Design the pin that a folding propeller blade turns on. Each drone has twelve, so 4,800 a year.

From the hub's top face upwards: a pocket 10 mm wide goes 2 mm down, with an M5 thread below it for a screw from above. Then come a plastic washer of 1 mm, the blade's root of 12 with a 10.05 mm bush, another 1 mm washer, and a 4 mm plate with a 10.03 mm hole that holds the pin's upper end. On top lies a disc spring, 10.2 mm inside. It must end up 0.8 mm high under the screw's washer, when it presses with 220 N and brakes the blade, however hard the screw is tightened.

The blade pulls sideways with 4.9 kN at full speed. Rain and spray reach everything.

The spring's height mustn't depend on the fitter's hand, so the pin is a sleeve that the screw clamps solid in the pocket. Its length does the setting: 2 + 14 + 4 + 0.8 = 20.8 mm. The screw's washer lands on the sleeve, and the spring keeps its 0.8 mm.

It is turned and drilled from 17-4 PH stainless bar, bought already aged to H1150, which resists the spray, then faced to length. The outside is 9.97 mm, to turn freely in the blade's bush. The bore is 5.3, just enough for the M5 screw, because the wall has to work: held in the hub and in the plate, the sleeve bends under 4.9 kN with about 13.4 N m. Its section modulus is 90 mm³, which makes 150 MPa. The screw's clamping, about 4 kN on 56 mm², adds 71 MPa on the pressed side, 221 MPa in all. Soft 303 bar cuts more quickly, but it yields at 190 to 240 MPa, which leaves no sure margin, and if the pin bends, the blade can jam or come off. The aged 17-4 PH yields at 725 MPa or more, over three times the 221. The pin is still to be tested at full speed.

CAD program (build123d, mm):

```python
"""Blade pivot. The blade screw clamps this sleeve in the hub; its length sets the disc spring that brakes the blade. z = 0 is its lower end, on the pocket's floor, 2 mm below the hub's top face. Material: 17-4 PH stainless bar, aged to H1150."""

from build123d import *

PIN_PLAY = 0.03
ROOT_T = 12
WASHER_T = 1
HUB_PLATE_T = 4
PIVOT_D = 10
PIVOT_BORE = 5.3
PIVOT_SEAT = 2
SPRING_H = 0.8
STACK = ROOT_T + 2 * WASHER_T
PIVOT_L = PIVOT_SEAT + STACK + HUB_PLATE_T + SPRING_H
ON_BASE = (Align.CENTER, Align.CENTER, Align.MIN)
Z = Vector(0, 0, 1)


def rod(d, at, along, length, mode=Mode.ADD, end_d=None):
    with Locations(Plane(origin=at, z_dir=along)):
        if end_d is None:
            Cylinder(d / 2, length, align=ON_BASE, mode=mode)
        else:
            Cone(d / 2, end_d / 2, length, align=ON_BASE, mode=mode)


def hole(d, at, along, depth, end_d=None):
    rod(d, at, along, depth, Mode.SUBTRACT, end_d)


d = PIVOT_D - PIN_PLAY
bore = PIVOT_BORE
length = PIVOT_L
start = 0

with BuildPart() as part:
    rod(d, (0, 0, start), Z, length)
    if bore:
        hole(bore, (0, 0, start), Z, length)

result = part.part
```
